A robot's shoulder is relieved by two nested coil springs in a round case. A rod pulls them together through a disc at its far end. Design the disc; heights count from the outer spring's seat, toward the springs.

- Outer spring: 198 mm outside, 24 mm wire, up to 21.7 kN.
- Inner spring: 140 mm outside, 18 mm wire, up to 10.5 kN, seated at 10 mm height.
- Both must stay centred and never rub the case or each other. The case's bore is 212 mm.
- Rod: 39.9 mm, with a shoulder at 30 mm height, then an M24 end 53 mm long. Its nut is 36 mm across flats and 21.5 high, tightened with a socket.
- At rest the case's floor lies 20 mm below the seat. Its corner is rounded to 18 mm, and a 70 mm hole in its middle leaves room for the rod's end.
- The pull varies between 18 and 32 kN at every stroke. 400 a year.

Each spring gets a step to sit on and a pilot inside its coils. The outer one seats on a 196 mm rim round a 147 mm pilot, and the inner one on top of that pilot round a 102 mm boss. Their bores are 150 and 104 mm, so they can shift 1.5 and 1 mm at most, and neither touches case or neighbour.

The nut sits in a 56 mm recess, wide enough for a socket, and clamps 25 mm of metal against the rod's shoulder. At the recess's edge, reckoned as a free cantilever, the full 32 kN gives about 90 MPa, and at the nut's edge, where the metal is held, about 165 MPa, which C45 takes in repeated loading.

The disc reaches 16 mm below the seat, 4 mm off the case's floor. At that depth a full-width rim would come within about 1 mm of the rounded corner, so the lower 8 mm is cut back to 160 mm. The whole piece is turned from a slug.

The part in CadQuery (millimetres):

```python
"""Spring disc."""

import cadquery as cq

CHAMFER = 0.5

ROD_THREAD = 24
DISC_D = 196
DISC_THICKNESS = 16
DISC_HUB, NUT_SEAT = 30, 5  # from the springs' seat
SPRING_PILOTS, PILOT_HEIGHT = {"outer": 147, "inner": 102}, 10
RIM = 8

# the rim, with the springs' seat at z = 0
disc = cq.Workplane("XY").circle(DISC_D / 2).extrude(-RIM).edges("%CIRCLE").chamfer(CHAMFER)

# the springs' pilots
disc = (
    disc.faces(">Z").workplane()
    .circle(SPRING_PILOTS["outer"] / 2).extrude(PILOT_HEIGHT)
    .faces(">Z").edges().chamfer(CHAMFER)
    .faces(">Z").workplane()
    .circle(SPRING_PILOTS["inner"] / 2).extrude(DISC_HUB - PILOT_HEIGHT)
    .faces(">Z").edges().chamfer(CHAMFER)
)

# the step under the rim
disc = disc.faces("<Z").workplane().circle((DISC_D - 36) / 2).extrude(DISC_THICKNESS - RIM)

# the rod's hole, and the recess for its nut
disc = (
    disc.faces("<Z").workplane()
    .cboreHole(ROD_THREAD + 0.5, 56, DISC_THICKNESS + NUT_SEAT)
    .edges(cq.selectors.RadiusNthSelector(0)).chamfer(CHAMFER)
    .faces("<Z").edges().chamfer(CHAMFER)
)

result = disc
```
